- Joins a robot's tubular forearm to its roll reducer, and keeps the reducer's grease out of the dry forearm.
- Datum: the reducer's output face. It has a pilot 70 mm in diameter and 5 mm high, and twelve M8 threads on a 104 mm circle at 15°, 45° and so on. The face is 140 mm across and has its own O-ring, 80 x 2 mm, inside the threads.
- Forearm flange: parallel, 30 mm away, 156 mm across. It has an 84 mm bore 7 mm deep, and twelve 9 mm holes on a 140 mm circle at 0°, 30° and so on. The tube is closed, so nothing inside it can be reached.
- A pin hole of 8 mm in each neighbour, on the 104 mm circle at 0°.
- A notch in the rim of the reducer's fixed case marks the roll axis's zero. It is at 270°, counted anticlockwise as seen from the forearm, and the ring needs a mark that faces it there.
- A drive shaft turns inside, with a sealing track of 37 mm diameter from 23 to 43 mm.
- Loads: 3.5 kN m bending, 720 N m twist. IP67.
- 1,200 a year.

The two neighbours have different screw circles, and the inner one vanishes once the forearm is on. So the ring is screwed to the reducer first, with its heads sunk 9 mm, and the forearm then screws into it. The circles are half a pitch apart, which keeps metal between the holes.

It is a turned part, from 6061-T6 tube, light at the end of a long arm. Bending loads the worst inner screw with 4 x 3,500 / (12 x 0.104) = 11 kN and the worst outer one with 8 kN, within an M8's preload. The threads for the forearm are 18 mm deep, as they are in aluminium.

A 70 mm recess and an 84 mm spigot centre the two sides. One 8 mm hole right through holds a pin at each end, so both are clocked alike. A 47 mm seat in the spigot takes a lip seal on the shaft, and an O-ring groove lies between the screw circles.

That groove seals only the forearm's joint. On the reducer's side, water would creep between bare faces to the twelve inner screw holes and up through them into the forearm, and the ring would miss IP67. So a second groove is turned in the reducer's side, from 121.2 to 126.8 mm in diameter and 1.6 mm deep, for another 122 x 2 mm O-ring. It runs outside the screw holes, which reach out to 113 mm, and inside the edge of the reducer's 140 mm face.

CAD program (CadQuery, mm):

```python
"""Forearm adapter."""

from math import cos, radians, sin, tan
import cadquery as cq


def ring(d, angles, centre=(0, 0)):
    """Points on a circle of diameter d."""
    return [(centre[0] + d / 2 * cos(radians(a)), centre[1] + d / 2 * sin(radians(a))) for a in angles]


def evenly(count, first=0):
    return [first + 360 * k / count for k in range(count)]


def ring_groove(start, bore, cord):
    """In a face, for an O-ring that is squeezed by a fifth."""
    return (
        cq.Workplane("XY", origin=(0, 0, start))
        .circle(bore / 2 + 1.2 * cord)
        .circle(bore / 2 - 0.2 * cord)
        .extrude(0.8 * cord)
    )


PITCH = {4: 0.7, 5: 0.8, 6: 1, 8: 1.25, 10: 1.5, 12: 1.75, 16: 2, 20: 2.5}
CLEAR = {4: 4.5, 5: 5.5, 6: 6.6, 8: 9, 10: 11, 12: 13.5, 16: 17.5, 20: 24}
SINK = {5: 10, 6: 11, 8: 14, 10: 18, 12: 20, 16: 26}
PIN_TIGHT = 0.03
SLIP = 0.03  # off spigots and shafts that slide in
LEAD = 0.5  # lead-in chamfers
DRILL_POINT = 140
ZERO_MARK = (3, 1, 15)  # width, depth of a dot, length of a notch
J4_CARRIER_SCREWS = ring(104, evenly(12, 15))
FOREARM_SCREWS = ring(140, evenly(12))
ADAPTER_DOWEL = ring(104, [0])
ADAPTER_GROOVE = ring_groove(30 - 1.6, 122, 2)  # under the forearm's flange
REDUCER_SIDE_GROOVE = ring_groove(0, 122, 2)  # on the reducer's face, keeps water from the inner screw holes


def tap_drill(d):
    return round(d - PITCH[d] + 0.001, 1)


def tapped(d, top, depth):
    """What a blind tapped hole takes away, down from the top."""
    core = tap_drill(d) / 2
    deep = depth + 2.5 * PITCH[d]
    return (
        cq.Workplane("XZ")
        .polyline([
            (0, top + 1),
            (d / 2, top + 1),
            (d / 2, top - depth),
            (core, top - depth),
            (core, top - deep),
            (0, top - deep - core / tan(radians(DRILL_POINT / 2))),
        ])
        .close()
        .revolve(360, (0, 0), (0, 1))
        .val()
    )


outside = 156 / 2
spigot = (84 - SLIP) / 2

# The (radius, level) corners of the turned shape: up its outside, down its bore.
profile = [
    (outside - LEAD, 0), (outside, LEAD),
    (outside, 30 - LEAD), (outside - LEAD, 30),
    (spigot, 30),
    (spigot, 36 - LEAD), (spigot - LEAD, 36),
    (47 / 2 + LEAD, 36), (47 / 2, 36 - LEAD),
    (47 / 2, 29),
    (40 / 2 + LEAD, 29), (40 / 2, 29 - LEAD),
    (40 / 2, 6 + LEAD), (40 / 2 + LEAD, 6),
    (70 / 2, 6),
    (70 / 2, LEAD), (70 / 2 + LEAD, 0),
]

piece = cq.Workplane("XZ").polyline(profile).close().revolve(360, (0, 0), (0, 1))

# Screw holes to the reducer and the dowel hole
piece = (
    piece.copyWorkplane(cq.Workplane("XY", origin=(0, 0, 30)))
    .pushPoints(J4_CARRIER_SCREWS)
    .cboreHole(CLEAR[8], SINK[8], 9)
    .pushPoints(ADAPTER_DOWEL)
    .hole(8 - PIN_TIGHT)
)

# Tapped holes for the forearm
thread = tapped(8, 30, 18)
piece = piece.cut(
    cq.Workplane("XY").pushPoints(FOREARM_SCREWS).eachpoint(lambda place: thread.moved(place))
)

piece = piece.cut(ADAPTER_GROOVE).cut(REDUCER_SIDE_GROOVE)

# At an axis's zero the dot faces the notch in the reducer's case; after a lost encoder count the axis is mastered by them.
dot = ZERO_MARK[0] / 2
dot_floor = -outside + ZERO_MARK[1]
zero_dot = (
    cq.Workplane("XY", origin=(0, 0, 5))
    .polyline([
        (0, -outside - 1),
        (dot, -outside - 1),
        (dot, dot_floor),
        (0, dot_floor + dot / tan(radians(DRILL_POINT / 2))),
    ])
    .close()
    .revolve(360, (0, 0), (0, 1))
)

result = piece.cut(zero_dot)
```
